A pair of links pulls the crank of a motorised prosthetic knee; each one takes up to 3.35 kN, mostly as tension, for 3 million steps in a damp, open channel. At the top, the link goes on an 8 mm steel pin that it hardly turns on. At the bottom, 73.5 mm away, it rocks about 12 degrees on a 12 mm journal, in a bush 14 mm outside and 6 mm long. Sideways there is room between a web 11.8 mm and a retaining ring 18 mm from the midplane. Neighbouring parts leave a radius of 9 mm round the upper pin and 9.35 mm round the lower journal. At 600 knees a year we need 1,200 links.

A link in tension can be flat, so I laser-cut it from 42CrMo4 plate ground to 6 mm and ream both holes afterwards, since a laser edge is no seat for a pin or a bush. The thickness matches the bush and leaves 0.1 mm on each side of the room. Plate as rolled can be several tenths too thick for that, hence the grinding.

The lower eye decides the strength. With a radius of 9.1 mm round a 14 mm hole, only 2.1 mm is left on each side: 3.35 kN / (2 × 2.1 × 6) = 133 MPa. In aluminium that would be a fatigue risk; tempered steel carries it. The upper eye, with its smaller hole, needs only 7.3 mm of radius.

The shank is 9 mm wide and sees 62 MPa. It runs into the eyes with 8 mm fillets, so no sharp corner starts a crack. Nickel plating protects the cut edges.

CAD program (OpenSCAD, mm):

```openscad
// Rod. z = 0 is its face beside the web, 11.9 mm from the midplane.

$fn = 96;

ROD_LONG = 73.5;
ROD_THICK = 6;
ROD_WIDE = 9;
ROD_EYE = 7.3;
LOWER_EYE = 9.1;
PIN_D = 8;
EYE_BUSH = [12, 14, 6];

FILLET = 8;
LEAD_IN = 0.3;
eps = 0.01;


// A reamed through hole with a lead-in at z = 0.
module ream(d, deep) {
    translate([0, 0, -eps])
        cylinder(d = d, h = deep + 2 * eps);
    translate([0, 0, -eps])
        cylinder(r1 = d / 2 + LEAD_IN + eps, r2 = d / 2, h = LEAD_IN + eps);
}


module outline() {
    offset(r = -FILLET) offset(delta = FILLET) {
        circle(ROD_EYE);
        translate([0, -ROD_LONG])
            circle(LOWER_EYE);
        translate([-ROD_WIDE / 2, -ROD_LONG])
            square([ROD_WIDE, ROD_LONG]);
    }
}


// the crank's eye at the origin
difference() {
    linear_extrude(ROD_THICK)
        outline();
    ream(PIN_D, ROD_THICK);
    translate([0, -ROD_LONG, 0])
        ream(EYE_BUSH[1], ROD_THICK);
}
```
